A vehicle's lift plate rides on four screws, which must not feel side loads. Two upright rods under the plate take these, and each rod slides in a block on the frame wall. 100 blocks a year. Datum: the rod's axis, and the middle of the screw pattern for height.

1. Rod 30 mm, stroke 60 mm, running right through. Bush 30 x 34 x 40 mm, pressed in from above; it must not work out downward.
2. Wall: 6 mm steel, its face 42 mm from the rod's axis. Four 9 mm holes at ±15 mm across and ±14 mm in height. Screws come from the wall's far side.
3. Side load 2 kN in any direction.
4. A gear turns 42 mm below the datum height; the rod's head comes down to 44 mm above it. A lift nut passes 39 mm to one side.

The block joins a bore to a face parallel to it, so it is milled from S235 bar, with bore and back face cut together.

It is 50 mm wide, 50 high and 67 deep, from 25 mm in front of the rod to the wall. That stays clear of gear, rod head and nut on every side.

The bush seat is 34 mm, bored 40 deep from the top. Below it 10 mm remain with a 31 mm hole: the rod passes, and the bush rests on the lip. The bush sees 2,000 / (30 x 40) = 1.7 MPa.

Four M8 threads go 16 mm into the back. Their drilled ends leave 8 mm of metal to the bush seat. A side push of 2 kN at 42 mm from the wall pulls two screws with 2,000 x 42 / 30 / 2 = 1.4 kN each, which M8 holds easily.

The model, in build123d:

```python
"""Guide block."""

import math
from functools import cache
from build123d import *

def corners(u, v, centre=(0, 0)):
    """Places at plus and minus u and v; two of them if one is 0."""
    return [(centre[0] + a, centre[1] + b) for a in sorted({-u, u}) for b in sorted({-v, v})]


PITCH = {3: 0.5, 4: 0.7, 5: 0.8, 6: 1, 8: 1.25, 10: 1.5, 12: 1.75, 16: 2, 20: 2.5}
LEAD_IN = 0.5
MIDDLE = [(0, 0)]
WALL_X = 210
GUIDES_AT = corners(168, 0, (0, -85))
GUIDE_BUSH = (30, 34, 40)
GUIDE_BLOCK = 50
GUIDE_BLOCK_Z = (175, 225)
GUIDE_BLOCK_SCREWS = corners(15, 14, (0, sum(GUIDE_BLOCK_Z) / 2))


def spot(axis, u, v, w):
    return Vector({"X": (w, u, v), "Y": (u, w, v), "Z": (u, v, w)}[axis])


def station(axis, w):
    return {"X": Plane.YZ.offset(w), "Y": Plane.XZ.offset(-w), "Z": Plane.XY.offset(w)}[axis]


def boss(d, w0, w1, at=MIDDLE, axis="Z", mode=Mode.ADD):
    with BuildSketch(station(axis, w0)) as rounds:
        with Locations(*at):
            Circle(d / 2)
    extrude(rounds.sketch, w1 - w0, dir=spot(axis, 0, 0, 1), mode=mode)


def hole(d, w0, w1, at=MIDDLE, axis="Z"):
    boss(d, w0, w1, at, axis, Mode.SUBTRACT)


def block(width, depth, w0, w1, at=MIDDLE, axis="Z", r=0, mode=Mode.ADD):
    with BuildSketch(station(axis, w0)) as outline:
        with Locations(*at):
            RectangleRounded(width, depth, r) if r else Rectangle(width, depth)
    extrude(outline.sketch, w1 - w0, dir=spot(axis, 0, 0, 1), mode=mode)


def tap(m, mouth, end, at=MIDDLE, axis="Z"):
    """Blind threads; the core hole runs three pitches further."""
    hole(m, mouth, end, at, axis)
    hole(round(m - PITCH[m], 2), end, end + math.copysign(3 * PITCH[m], end - mouth), at, axis)


def spun(profile, at=(0, 0), axis="Z", mode=Mode.ADD, blend=0):
    """A profile of (radius, w) revolved; blend rounds its gentle corners."""
    along = spot(axis, 0, 0, 1)
    across = spot(axis, 0, 1, 0) if axis == "X" else spot(axis, 1, 0, 0)
    with BuildSketch(Plane(spot(axis, *at, 0), across, across.cross(along))) as half:
        Polygon(*profile, align=None)
        for a, b, c in zip(profile, profile[1:], profile[2:]) if blend else ():
            before, after = Vector(b) - Vector(a), Vector(c) - Vector(b)
            turn = before.get_angle(after)
            if 0.5 < turn < 75 and a[0] and c[0]:
                radius = min(blend, 0.4 * min(before.length, after.length)) / math.tan(math.radians(turn / 2))
                fillet(half.vertices().sort_by_distance((*b, 0))[0], radius)
    revolve(half.sketch.faces(), Axis(spot(axis, *at, 0), along), mode=mode)


def seat(d, mouth, floor, at=(0, 0), axis="Z"):
    """A fitting bore with a lead-in at its mouth."""
    inward = math.copysign(LEAD_IN, floor - mouth)
    spun([(0, mouth), (d / 2 + LEAD_IN, mouth), (d / 2, mouth + inward), (d / 2, floor), (0, floor)], at, axis, Mode.SUBTRACT)


@cache
def make_guide_block():
    """The rod is the z axis; +y is toward the frame's wall. z counts from the floor: the datum height, the middle of the screws, is z = 200."""
    back = WALL_X - GUIDES_AT[1][0]
    with BuildPart() as guide:
        block(GUIDE_BLOCK, back + GUIDE_BLOCK / 2, *GUIDE_BLOCK_Z, [(0, back / 2 - GUIDE_BLOCK / 4)])
        seat(GUIDE_BUSH[1], GUIDE_BLOCK_Z[1], GUIDE_BLOCK_Z[1] - GUIDE_BUSH[2])
        hole(GUIDE_BUSH[0] + 1, *GUIDE_BLOCK_Z)
        tap(8, back, back - 16, GUIDE_BLOCK_SCREWS, "Y")
    return guide.part


result = make_guide_block()
```
